This is the second leg on the left of a toy spider. It waves but carries no weight. We need 100,000 a year, at low cost.

Datum: the pivot axis of its lever, at the lever's mid-height; x outward along the leg's root, y toward the tail.

The leg is held by the lever's blade, from x = 7.5 to 17.5. The blade tapers from 4.8 to 3.6 mm in width, is 5.4 mm high, and has two upright 1.6 mm holes at x = 10.5 and 14.5. The body's opening, about 14 mm out, spans z = -7 to +6.

The legs ahead and behind pivot 12 mm away and fan out by 26° and 24°. All swing 8.5° each way: the one ahead against this leg, the one behind about a fifth of a cycle out of step with it.

The floor is at z = -33. The knee should rise 70 to 85 mm above it, and the foot end 110 to 140 mm out, 8 to 15 mm up. Play in the pivot lets the foot drop 4 mm.

Children will push the foot with 2 N from any side. It must give way and recover. The surface gets a coat of fur.

A leg that must yield to 2 N at over 120 mm of reach should bend along its whole length, not at a hinge. Semi-rigid PVC does that in one piece. It is injection moulded straight over the lever's blade. The PVC fills the two holes, and these plugs hold the leg on without glue or a screw.

The root is 9.6 mm round and straight over all but the last 1 mm of the blade. It clears the opening and the neighbouring legs. The leg is thickest at the hip, 11 mm, where the bending is high, and tapers to 7.2 mm at the blunt foot. The foot ends 124 mm from the pivot and about 11 mm over the floor, so it stays clear after the 4 mm drop.

A solid 11 mm section would cool slowly and sink. A groove 0.44 of the diameter wide, open toward the tail, leaves walls of 2 to 3 mm. It starts beyond the blade and stops short of the foot, so both ends stay whole. A small flat on top of the knee takes the gate.

CAD program (build123d, mm):

```python
"""Leg 2 left."""

import math
from bisect import bisect
from functools import cache
from itertools import accumulate, cycle, pairwise
from build123d import *

SEAM_Z = 26.0
LEGS = [[(42, -51, 28), (56, -78, 76), (65, -115, 66), (70, -148, 44), (62, -149, 8)],
        [(48, -28, 27), (61, -27, 75), (94, -30, 71), (125, -34, 61), (142, -15, 12)],
        [(47, -1, 26), (61, 2, 72), (94, 21, 63), (127, 32, 52), (136, 41, 10)],
        [(42, 19, 29), (52, 25, 84), (75, 71, 78), (90, 121, 68), (69, 131, 8)]]
LEG_D, LEG_BENDS = (9.6, 9.7, 11.0, 10.6, 10.2, 9.8, 7.2), (7.0, 7.5, 11.0, 90.0, 14.0)
GROOVE, GROOVE_DRAFT, GROOVE_ENDS = 0.44, 3.0, (13.5, 5.0)  # a groove of this share of its width cores a leg from behind
GATE_FLAT = 0.2  # on top of each knee
PIVOT_X = 18.0
PIVOT_PITCH = 12.0
CRANK_Y = -16.0
PIVOT_Y = [CRANK_Y + (k - 1.5) * PIVOT_PITCH for k in range(4)]
FAN = (-38.0, -12.0, 12.0, 38.0)
LEVER_Z = 33.0
NECK_W, BLADE_W, BLADE_H, BLADE_L, BLADE_HOLE, BLADE_HOLES = 4.8, 3.6, 5.4, 17.5, 1.6, (10.5, 14.5)
CUFF_R = 7.5
ROOT_R = 18.4


def section(y, half, z0, z1, above, below, slope):
    """Not used for the leg: an outline across the spider's body."""
    edges = []
    for high, power in ((z1 - SEAM_Z, above), (z0 - SEAM_Z, below)):
        lean = min(slope * abs(high), 0.6 * half)
        turns = [k * math.pi / 400 for k in range(401)]
        rise = [abs(math.sin(t)) ** (2 / power) if 0 < k < 400 else 0 for k, t in enumerate(turns)]
        fine = [Vector((half - lean * r) * math.copysign(abs(math.cos(t)) ** (2 / power), math.cos(t)), y, SEAM_Z + high * r) for t, r in zip(turns, rise)]
        run = [0, *accumulate((b - a).length for a, b in zip(fine, fine[1:]))]
        spots = [(bisect(run, s := run[-1] * k / 12) - 1, s) for k in range(1, 12)]
        points = [fine[0], *(fine[i] + (fine[i + 1] - fine[i]) * ((s - run[i]) / (run[i + 1] - run[i])) for i, s in spots), fine[-1]]
        ways = [Vector(-lean, 0, way * high).normalized() * (run[-1] / 12) for way in (1, -1)]
        edges.append(Edge.make_spline(points, ways, parameters=list(range(13)), scale=False))
    return Wire(edges)


def limb_path(points, bends):
    """Straight runs joined by arcs: the centre line of a limb."""
    edges, start = [], points[0]
    for a, b, c, r in zip(points, points[1:], points[2:], bends):
        u, v = (b - a).normalized(), (c - b).normalized()
        run = r * math.tan(math.radians(u.get_angle(v)) / 2)
        edges += [Edge.make_line(start, b - u * run), Edge.make_tangent_arc(b - u * run, u, b + v * run)]
        start = b + v * run
    return Wire(edges + [Edge.make_line(start, points[-1])])


def limb_section(path, diameters, run):
    """The plane across a limb after this run, with X in its parting face, and the limb's diameter there."""
    edges = path.order_edges()
    ends = list(accumulate(e.length for e in edges))
    marks = [0, *(end - e.length / 2 for e, end in zip(edges[1::2], ends[1::2])), ends[-1]]
    i = min(bisect(marks, run), len(marks) - 1)
    d = diameters[i - 1] + (diameters[i] - diameters[i - 1]) * (run - marks[i - 1]) / (marks[i] - marks[i - 1])
    way = path.tangent_at(run / ends[-1])
    return Plane(path.position_at(run / ends[-1]), x_dir=Vector(0, 1, 0).cross(way), z_dir=way), d


def lofted(stretches):
    """One solid through rows of sections; each row begins where the one before it ends."""
    skin = [face for sections in stretches for face in Solid.make_loft([s.outer_wire() for s in sections]).faces()[:-2]]
    return Solid(Shell([stretches[0][0], *skin, stretches[-1][-1]])).fix()


def limb_stations(path, start, end):
    """Runs along a limb at which it has a section: a row of two for each straight, and of five for each bend."""
    ends = [0, *accumulate(e.length for e in path.order_edges())]
    spans = [(max(a, start), min(b, end), steps) for (a, b), steps in zip(pairwise(ends), cycle((1, 4))) if b > start]
    return [[a + (b - a) * k / steps for k in range(steps + 1)] for a, b, steps in spans]


def seen_from(origin, fan, points, side):
    """Points of the left side in a limb's own frame, with X along its root; mirrored for the right side."""
    turned = [(Vector(p) - Vector(origin)).rotate(Axis.Z, -fan) for p in points]
    return [Vector(p.X, side * p.Y, p.Z) for p in turned]


def leg_points(k):
    return [Vector(x, 0, 0) for x in (CUFF_R, ROOT_R)] + seen_from((PIVOT_X, PIVOT_Y[k], LEVER_Z), FAN[k], LEGS[k], 1)


@cache
def leg_skin(k):
    """A left leg's tapered runs, its bends and its blunt foot."""
    edges = limb_path(leg_points(k), LEG_BENDS).order_edges()
    with BuildPart() as part:
        for n, edge in enumerate(edges):
            start, end, way = LEG_D[(n + 1) // 2] / 2, LEG_D[n // 2 + 1] / 2, edge % 0
            across = Plane(edge @ 0, x_dir=Vector(0, 1, 0) - way * way.Y, z_dir=way)
            if n % 2:
                with BuildSketch(across) as ring:
                    Circle(start)
                revolve(ring.sketch, Axis(edge.arc_center, way.cross(edge % 1)), way.get_angle(edge % 1), clean=False)
            else:
                with BuildPart(mode=Mode.PRIVATE) as run:
                    with Locations(across):
                        Cone(start, end, edge.length, align=(Align.NONE, Align.NONE, Align.MIN))
                    if n == len(edges) - 1:
                        fillet(run.faces().sort_by(Axis(across.origin, way))[-1].edges(), 0.8 * end)
                add(run.part, clean=False)
        top = part.part.bounding_box().max.Z
        add(Pos(0, 0, top - GATE_FLAT + 1) * Box(400, 400, 2, mode=Mode.PRIVATE), mode=Mode.SUBTRACT, clean=False)
    return part.part


def groove_section(d):
    r, top, lean = GROOVE * d / 2, 0.75 * d, math.tan(math.radians(GROOVE_DRAFT))
    with BuildSketch() as section:
        with BuildLine():
            floor = CenterArc((0, 0), r, 180 + GROOVE_DRAFT, 180 - 2 * GROOVE_DRAFT)
            Polyline(floor @ 0, (-r - top * lean, top), (r + top * lean, top), floor @ 1)
        make_face()
    return section.face()


@cache
def leg_groove(k):
    """It is open toward +Y, and its two ends lean."""
    path = limb_path(leg_points(k), LEG_BENDS)
    start, end = GROOVE_ENDS[0], path.length - GROOVE_ENDS[1]

    def section(run):
        at, d = limb_section(path, LEG_D, run)
        upright = Plane(at.origin, x_dir=at.x_dir, z_dir=at.x_dir.cross(Vector(0, 1, 0)))
        return upright * (Rot(8 * (math.isclose(run, end) - math.isclose(run, start)), 0, 0) * groove_section(d))

    return lofted([[section(run) for run in row] for row in limb_stations(path, start, end)])


@cache
def leg(k):
    """A left leg, moulded in one piece round its lever's blade and through the blade's two holes."""
    with BuildPart() as part:
        add(leg_skin(k), clean=False)
        add([leg_groove(k), blade()], mode=Mode.SUBTRACT, clean=False)
    return part.part


@cache
def blade():
    """The end of a lever that its leg is moulded on."""
    with BuildPart() as part:
        with BuildSketch():
            edge = [(1.2, -NECK_W / 2), (CUFF_R, -NECK_W / 2), (BLADE_L, -BLADE_W / 2)]
            Polygon(*edge, *((x, -y) for x, y in reversed(edge)), align=None)
            with Locations(*[(x, 0) for x in BLADE_HOLES]):
                Circle(BLADE_HOLE / 2, mode=Mode.SUBTRACT)
        extrude(amount=BLADE_H / 2, both=True)
    return part.part


result = leg(1)
```
